- Purpose: stops a robot's battery from sliding out rearward, and comes off quickly when a technician changes the pack.
- Datum: the pack's rear face on the centre line; heights from the top of the base plate.
- The pack is 300 wide and its underside is at 21.5. Its tray ends level with the rear face.
- The base plate has two M4 threads, 50 to either side and 11.5 behind the pack. The plate ends 22.5 behind the pack.
- Charging leads rise 158 to either side.
- Load: 26 N rearward, when the robot brakes hard in reverse.
- Access is from behind, through a hatch, with a hexagon key.
- Production: 200 a year, used indoors.

A low angle across the pack's foot is enough, and two screws make it quick to remove. It is 2 mm DC01, laser-cut with one bend and zinc-plated, because it is handled at every battery change.

The upright leg stands 0.5 behind the pack and is 36.5 high, so it overlaps the pack by 15 mm. It passes behind the tray's end down to the base plate. A length of 160 spreads the contact and stays well inside the leads.

The foot is 17 deep and points to the rear, where the key comes from. Its 4.5 holes lie 11 behind the leg's front face, so the screw heads clear the bend. Even with all 26 N at the top edge, the bend sees 26 x 36.5 / (160 x 2² / 6) = 9 MPa. The thickness is for stiffness in the hand.

The part in CadQuery (millimetres):

```python
"""Battery chock, drawn where it stands in the robot: y points rearward, the pack's rear face is at y = 282.5 and the base plate's top at z = 104."""

import cadquery as cq

SIDES = (1, -1)
CLEAR = {3: 3.4, 4: 4.5, 5: 5.5, 6: 6.6, 8: 9}  # clearance holes
CHASSIS_Z = 104
BATTERY = (300, 175, 200)
BATTERY_Y = 195
BEARER = 20
TRAY_T = 1.5
BATTERY_Z = CHASSIS_Z + BEARER + TRAY_T
CHOCK_Y, CHOCK_L, CHOCK_FOOT, CHOCK_T = BATTERY_Y + BATTERY[1] / 2 + 0.5, 160, 17, 2

CHOCK_SCREWS = [(s * 50, CHOCK_Y + CHOCK_FOOT - 6) for s in SIDES]

# stops the battery toward the hatch
chock = (
    cq.Workplane("YZ")
    .polyline([
        (CHOCK_Y, BATTERY_Z + 15),
        (CHOCK_Y, CHASSIS_Z),
        (CHOCK_Y + CHOCK_FOOT, CHASSIS_Z),
        (CHOCK_Y + CHOCK_FOOT, CHASSIS_Z + CHOCK_T),
        (CHOCK_Y + CHOCK_T, CHASSIS_Z + CHOCK_T),
        (CHOCK_Y + CHOCK_T, BATTERY_Z + 15),
    ])
    .close()
    .extrude(CHOCK_L / 2, both=True)
)

# the bend, outside and inside
chock = chock.edges(cq.selectors.NearestToPointSelector((0, CHOCK_Y, CHASSIS_Z))).fillet(2 * CHOCK_T)
chock = chock.edges(
    cq.selectors.NearestToPointSelector((0, CHOCK_Y + CHOCK_T, CHASSIS_Z + CHOCK_T))
).fillet(CHOCK_T)

screw_holes = (
    cq.Workplane("XY", origin=(0, 0, CHASSIS_Z + CHOCK_T))
    .pushPoints(CHOCK_SCREWS)
    .circle(CLEAR[4] / 2)
    .extrude(-12)
)

result = chock.cut(screw_holes)
```
